This is the upper of two crossed blades in fruit thinning scissors. It cuts stalks between berries that must not be scratched, and it carries part of a ruler.

Datum: pivot axis at x = y = 0, face against the other blade at z = 0, point toward +y, edge toward +x.

- It turns on a 3.95 mm shoulder. A 6.5 mm washer bears on its outer face, 1.8 mm above the datum.
- The other blade has the same outline, turned over about the y axis. Tips at y = 45; shut, the edges must have crossed there.
- Cutting edge: 30 mm or longer.
- A plastic grip, 7 mm thick and centred on z = 0, holds the rear from about y = −25 to −111. Its finger opening spans x = 11.7 to 35 and y = −49 to −104, with corners rounded 6 mm or more.
- Hardest squeeze: 100 N along x at y = −76.5.
- Marks 25, 30, 35, 40, 50 and 60 mm from the tip.
- Wet with sap; 60,000 a year.

The squeeze decides the steel. Between pivot and grip the blade narrows to a 4.6 mm neck, where 100 N on a 60.6 mm lever gives about 940 MPa. I use stainless 420 at about 54 HRC, stamped from 1.9 mm strip, coined, bowed, hardened and ground.

Grinding takes 0.1 mm off the riding face from the tip to y = −16. The 4 mm bore leaves 0.05 mm of play on the shoulder. A 30° bevel makes a 34 mm edge, which leans 4.6° and passes the centre line by 0.6 mm at the tip. The outer corner of the back is rounded 0.6 mm, up to about 4 mm from the tip, to spare the berries.

Were the blade flat, nothing would press its edge against the other one, and a thin stalk could fold between them. So I give it a bow toward the other blade (−z), and ask that blade's designer for the same toward this one: 0.25° at each of the lines y = 37.5, 22.5, 7.5 and −7.5, which brings the tip 0.3 mm out of the plane at the pivot. It is bent while soft and held straight for grinding. The rivet then presses the pair straight, and the edges bear on each other with 4 to 9 N where they cross. The program draws the blade as it sits in the tool, pressed straight; BOW_Y and BOW_ANGLE give the bends.

The tang is 5 mm wide along most of the grip. Notches 0.9 mm deep key it to the plastic, and a spur and a toe reach behind the two ends of the finger opening. The marks are coined 0.2 mm deep. The narrow point is the weak spot: a hard object squeezed there could bend it.

CAD program (CadQuery, mm):

```python
"""Front blade."""

from math import radians, sin, tan
import cadquery as cq

STRIP = 1.9
FACE_STOCK, FACE_END = 0.1, -16  # the riding face is ground from the tip to the neck
BLADE_T = STRIP - FACE_STOCK
TIP_Y, HEEL_Y = 45, 11
# The blade is bowed toward the other one (-z), 0.3 at the tip, and stands here as it sits, pressed straight.
BOW_Y, BOW_ANGLE = (37.5, 22.5, 7.5, -7.5), 0.25  # at each of these lines it is bent so much further than it sits
EDGE_AT_PIVOT, EDGE_LEAN = 4.2, 4.6
BEVEL, RUN_OUT = 30, 45
PIVOT_HOLE = 4
TANG_X, TANG_W, ROOT_IN, ROOT_X = 7, 5, 2.2, 10.2  # the tang widens toward the neck
NOTCH_Y, NOTCH_L, NOTCH_D = (-62, -82), 6, 1  # key the plastic to the tang


def edge_x(y):
    return EDGE_AT_PIVOT - y * tan(radians(EDGE_LEAN))


def notches(side):
    x = TANG_X + side * TANG_W / 2
    return [corner for y in NOTCH_Y[::-side] for corner in
            ((x, y - side * NOTCH_L / 2, 2), (x - side * NOTCH_D, y, 2), (x, y + side * NOTCH_L / 2, 2))]


TANG_IN, TANG_OUT = TANG_X - TANG_W / 2, TANG_X + TANG_W / 2
POINT = [(edge_x(TIP_Y), TIP_Y, 0.3), (-0.2, TIP_Y, 0.3), (-1.3, 42.5, 10)]
BACK = [(-5, -7.8, 3), (ROOT_IN, -14.8, 16), (ROOT_IN, -28.2, 1), (3.4, -29.5, 2)]  # its last corner lies inside the handle
TOE = [(TANG_IN, -99.5, 4), (11, -106, 1.5), (13.3, -103.7, 1.5), (TANG_OUT, -100, 3)]  # backs the loop's rear root
SPUR = [(TANG_OUT, -53, 3), (14, -47, 2), (ROOT_X, -41, 3)]  # backs the loop's front root
NECK = [(ROOT_X, -22, 1), (edge_x(-16.8), -16.8, 15)]
BLADE = POINT + BACK + notches(-1) + TOE + notches(1) + SPUR + NECK
BACK_R = 0.6  # the back is rounded, so that it doesn't scratch the berries
CREASE_Y, CREASE_L, CREASE_W = 2, 24, 1  # runs through the pivot on the outer face
CREASE_DEPTH, CREASE_FLANK = 0.1, 75
TICK_W, TICK_DEPTH, TICK_FLANK = 0.5, 0.2, 30
BLADE_TICKS = [(25, -1.6, 0.9), (30, -2, 0.9), (35, -2.4, 0.9), (40, -2.7, 1), (40, 2.1, 3), (50, -3.5, 1), (50, 1.7, 5.2), (60, 2.1, 1.2)]


def outline(corners, z):
    """The closed outline at z, with each corner (x, y, radius) rounded."""
    points = [cq.Vector(x, y) for x, y, _ in corners]
    arcs = []
    for i, (_, _, radius) in enumerate(corners):
        corner = points[i]
        before = (points[i - 1] - corner).normalized()
        after = (points[(i + 1) % len(points)] - corner).normalized()
        half = before.getAngle(after) / 2
        reach = radius / tan(half)
        middle = corner + (before + after).normalized() * (radius / sin(half) - radius)
        arcs.append((corner + before * reach, middle, corner + after * reach))

    sketch = cq.Workplane("XY", origin=(0, 0, z)).moveTo(arcs[-1][2].x, arcs[-1][2].y)
    for start, middle, end in arcs:
        sketch = sketch.lineTo(start.x, start.y).threePointArc((middle.x, middle.y), (end.x, end.y))
    return sketch.close()


def ticks(rows, z):
    """The grooves of the ruler in the face at z."""
    grooves = cq.Workplane("XY", origin=(0, 0, z))
    for distance, x, length in rows:
        grooves = grooves.moveTo(x, TIP_Y - distance).slot2D(length, TICK_W)
    return grooves.extrude(-TICK_DEPTH, taper=TICK_FLANK)


def coining():
    """What the coining die presses back in the outer face of both blades: the corner of the back, and the crease."""
    edges = outline(BLADE, BLADE_T).val().Edges()
    back = cq.Wire.assembleEdges([e for e in edges if -6 <= e.Center().x <= -2])
    top = max(back.Vertices(), key=lambda v: v.Y).Center()
    along = cq.Vector(*POINT[-1][:2]) - cq.Vector(*BACK[0][:2])
    middle = BACK_R * sin(radians(45))
    pressed = (
        cq.Workplane(cq.Plane(origin=top, xDir=(0, 0, 1), normal=along))
        .moveTo(-BACK_R, 0)
        .threePointArc((middle - BACK_R, BACK_R - middle), (0, BACK_R))
        .lineTo(BACK_R, BACK_R)
        .lineTo(BACK_R, -BACK_R)
        .lineTo(-BACK_R, -BACK_R)
        .close()
        .sweep(back)
    )
    crease = (
        cq.Workplane("XY", origin=(0, 0, BLADE_T))
        .moveTo(0, CREASE_Y)
        .slot2D(CREASE_L, CREASE_W, 90)
        .extrude(-CREASE_DEPTH, taper=CREASE_FLANK)
    )
    return pressed.union(crease)


def bevel():
    """What the wheel takes off: the long bevel, and its run-out at the heel."""
    slab = (
        cq.Workplane("XY")
        .box(100, 100, 20, centered=(True, True, False))
        .rotate((0, 0, 0), (1, 0, 0), BEVEL)
        .rotate((0, 0, 0), (0, 0, 1), 90 + EDGE_LEAN)
    )
    run_out = slab.rotate((0, 0, 0), (0, 0, 1), RUN_OUT)
    return slab.intersect(run_out).translate((edge_x(HEEL_Y), HEEL_Y, 0))


def blade_body():
    """The steel that both blades share, without the pivot hole and the coining."""
    ground = cq.Workplane("XY", origin=(0, FACE_END, -1)).box(30, 70, 1, centered=(True, False, False))
    return outline(BLADE, -FACE_STOCK).extrude(STRIP).cut(ground).cut(bevel())


blade = (
    blade_body()
    .cut(cq.Workplane("XY").circle(PIVOT_HOLE / 2).extrude(2 * STRIP, both=True))
    .cut(coining())
    .cut(ticks(BLADE_TICKS, BLADE_T))
)

result = blade
```
